A swinging arm moves a patient's fingers. Its frame has a hub, two end plates and, on each side, one of these long members.

Datum: the hub's axis; u along the arm, v across it, y sideways from the arm's middle.
- Hub: stainless, 19 mm diameter, crossing at u 0, v 0.
- End plates: stainless, 5 mm thick, with inner faces at u −33 and u 137. Each has an edge notch 7.2 mm high, centred at v −13, and 4.1 mm deep from y 14.
- A slider 18 mm wide runs between the two members.
- Nothing may stand outside y 14.
- The frame bears a twist along u from the fingers, with the hub held: 5.8 N m in normal use, 13 N m in the rare worst case.
- The same finger force bends the frame up or down about the hub: 4.5 N m in normal use, 8 N m in the worst case.
- Touched by patients and wiped daily.
- Two per machine, 800 a year.

The outline is flat and all its features lie in one plane, so it is laser cut from 4 mm sheet. Duplex stainless 1.4462 welds to the hub and plates, and polishes well. The laser leaves the cut edges sharp, and patients touch them: all but those at the welds are rounded to 0.5 mm before polishing. The outer edge at each tongue's end lies bare at the frame's corner, so it is rounded too, once the weld beside it is ground flush.

The thickness follows from the room: the outer face is at y 14 and the inner at y 10, which leaves 1 mm beside the slider.

The bar is 12 mm high, from v −7 to −19, and 170 mm long between the plates. A tongue at each end, 7 mm high and 5 mm long, stands in the plate's notch and locates the frame for welding. With both plates joined to both bars the frame is closed, and the bars share the twist in bending and torsion.

A round seat of 19 mm diameter fits the hub. It takes 2.5 mm of the height and leaves 9.5 mm, the weakest section between the plates. The estimate there is about 105 MPa from the twist in normal use, and 240 MPa at 13 N m. The bending about the hub, halved between the bars, acts on a section modulus of 4 × 9.5² / 6 = 60 mm³ and adds 38 and 67 MPa. That makes about 145 MPa in normal use, two thirds of 304's yield of 210 MPa, but 305 MPa in the worst case, 95 MPa past yield.

So a bar in 304 would stay bent after the worst case. The sheet is therefore duplex stainless 1.4462, which yields at 450 MPa or more, so that the worst case takes about two thirds of its yield. It welds to 304 with 2209 filler. The tongues are only 7 mm high, so the weld must also join the bar's shoulders to the plates. It runs along the bar's top and bottom edges and its outer face, where it is ground flush; a bead on the inner face would foul the slider. The seat still needs a proof load, on a welded frame with the worst twist and bending together.

CAD program (build123d, mm):

```python
"""Side bar, drawn flat: x is u and y is v; z starts at a face of the bar, not at the arm's middle."""

from build123d import *

HUB_D = 19
FRAME_TAIL = -33
FRAME_NOSE = 137
BAR_T, BAR_TOP, BAR_H = 4, -7, 12  # sheet of duplex stainless 1.4462
BAR_EDGE_R = 0.5
TENON_H = 7
END_T = 5
ROD_LEN = FRAME_NOSE - FRAME_TAIL + 2 * END_T

with BuildPart() as part:
    with BuildSketch():
        with Locations((FRAME_TAIL, BAR_TOP)):
            Rectangle(FRAME_NOSE - FRAME_TAIL, BAR_H, align=(Align.MIN, Align.MAX))
        with Locations((FRAME_TAIL - END_T, BAR_TOP - BAR_H / 2)):
            Rectangle(ROD_LEN, TENON_H, align=(Align.MIN, Align.CENTER))
        Circle(HUB_D / 2, mode=Mode.SUBTRACT)
    extrude(amount=BAR_T)
    fillet([e for e in part.edges().filter_by(Axis.X) if e.length > 2 * END_T], BAR_EDGE_R)  # patients touch these; the edges at the welds stay sharp, and the tongues' outer end edges are rounded after welding

result = part.part
```
